Please design the toothed middle of a track's drive wheel; we need 60 a year.

The rubber belt has inner lugs 9 mm high and 24 mm wide, 15 mm thick at the foot and 7 mm at the tip. Nine of them go round the wheel. The belt itself rides at 64.5 mm radius on two drums, whose faces clamp your part from both sides, 26 mm apart. Six M4 screws on a 45 mm circle pass through all three, and only hold them together.

Torque comes from a hub with a hexagon 31.94 mm across flats, its corners turned down to 34.94 mm diameter. The peak is 23 N m, which is about 340 N at the belt. Water and grit get in, and nobody will lubricate it.

Acetal runs against wet rubber without grease and doesn't corrode. The shape is the same through its whole 26 mm thickness, so it is milled from plate in one setting.

The rim is 128 mm across, 0.5 mm inside the drums' radius, so the drums carry the belt and this part only drives. Its nine pockets go down to 54 mm radius, 1.5 mm deeper than the lugs. They are 8.2 mm wide at the root and open to 16.4 mm at the rim, which leaves the lugs room to swing in. One lug taking all 340 N over 24 × 7 mm presses with 2 MPa.

A 32 mm hexagon takes the torque from the hub. Its corners have a 3.2 mm radius, which a cutter can leave, and the hub's turned corners still clear them. Windows between six 7 mm spokes take out weight, and the screws pass through 4.5 mm holes.

The part in build123d (millimetres):

```python
"""Sprocket wheel."""

import math
from build123d import *

WHEEL_R = 64.5
LUG_FOOT = 15
LUG_TIP = 7
LUG_H = 9
GROOVE_W = 13  # half width of the way that the wheels leave for the lugs
GROOVE_DEPTH = LUG_H + 1.5
SPROCKET_TEETH = 9
SPROCKET_FLATS = 32
SPROCKET_BOLT_R, SPROCKET_BOLTS = 22.5, 6
CLEAR = {2: 2.4, 2.5: 2.9, 3: 3.4, 4: 4.5, 5: 5.5, 6: 6.6, 8: 9}
UP = (Align.CENTER, Align.CENTER, Align.MIN)


def sin(degrees):
    return math.sin(math.radians(degrees))


def cos(degrees):
    return math.cos(math.radians(degrees))


def circle_of(radius, count, start=0):
    return [(radius * cos(start + k * 360 / count), radius * sin(start + k * 360 / count)) for k in range(count)]


def bolt_circle(radius, count):
    """Bolts that straddle the x axis."""
    return circle_of(radius, count, 180 / count)


def outline(*corners, plane=Plane.XY):
    """A closed sketch through (u, v), or (u, v, c) for a corner with a chamfer c, or with a radius -c."""
    points = []
    for k, corner in enumerate(corners):
        here = Vector(corner[:2])
        if len(corner) > 2 and corner[2] > 0:
            points += [here + (Vector(corners[n % len(corners)][:2]) - here).normalized() * corner[2] for n in (k - 1, k + 1)]
        else:
            points.append(here)
    with BuildSketch() as sketch:
        with BuildLine():
            Polyline(*points, close=True)
        make_face()
        for corner in corners:
            if len(corner) > 2 and corner[2] < 0:
                fillet(sketch.vertices().sort_by_distance(Vector(corner[:2]))[0], -corner[2])
    return plane * sketch.sketch


def rod(d, low, high, at=((0, 0),), plane=Plane.XY, mode=Mode.ADD):
    """Cylinders on a plane's points, from low to high along its normal."""
    with Locations(*[plane.location * Pos(*point, low) for point in at]):
        Cylinder(d / 2, high - low, align=UP, mode=mode)


def bore(d, low, high, at=((0, 0),), plane=Plane.XY):
    rod(d, low, high, at, plane, Mode.SUBTRACT)


def hexagon_of(across_flats, corner=0):
    """Its corners lie along x, and are rounded to this radius."""
    return outline(*[(x, y, -corner) for x, y in circle_of(across_flats / 2 / cos(30), 6)])


def bar_between(a, b, width):
    with BuildSketch() as sketch:
        SlotCenterPoint((Vector(a) + Vector(b)) / 2, Vector(b), width)
    return sketch.sketch


def windows_in(sketch, radius):
    """The roomier faces of a sketch, with their corners rounded."""
    shrunk = [Face(gap.outer_wire().offset_2d(-radius)) for gap in sketch.faces() if gap.area > 0.8 * radius * gap.outer_wire().length]
    return Sketch([Face(face.outer_wire().offset_2d(radius)) for face in shrunk])


SPROCKET_SCREWS = bolt_circle(SPROCKET_BOLT_R, SPROCKET_BOLTS)


def sprocket_windows():
    gaps = Circle(WHEEL_R - GROOVE_DEPTH - 4) - Circle(SPROCKET_BOLT_R + 5.5)
    return windows_in(gaps - [bar_between((0, 0), point, 7) for point in bolt_circle(WHEEL_R, SPROCKET_BOLTS)], 6.5)


windows = sprocket_windows()
root, mouth = WHEEL_R - GROOVE_DEPTH, LUG_FOOT / 2 + 1.6
pocket = outline((root, -LUG_TIP / 2 - 0.6, -3.2), (WHEEL_R + 1, -mouth), (WHEEL_R + 1, mouth), (root, LUG_TIP / 2 + 0.6, -3.2))
with BuildPart() as wheel:
    with BuildSketch():
        Circle(WHEEL_R - 0.5)
        with PolarLocations(0, SPROCKET_TEETH):
            add(pocket, mode=Mode.SUBTRACT)
    extrude(amount=GROOVE_W, both=True)
    extrude(hexagon_of(SPROCKET_FLATS, 3.2), GROOVE_W, both=True, mode=Mode.SUBTRACT)
    bore(CLEAR[4], -GROOVE_W, GROOVE_W, SPROCKET_SCREWS)
    extrude(windows, GROOVE_W, both=True, mode=Mode.SUBTRACT)

result = wheel.part
```
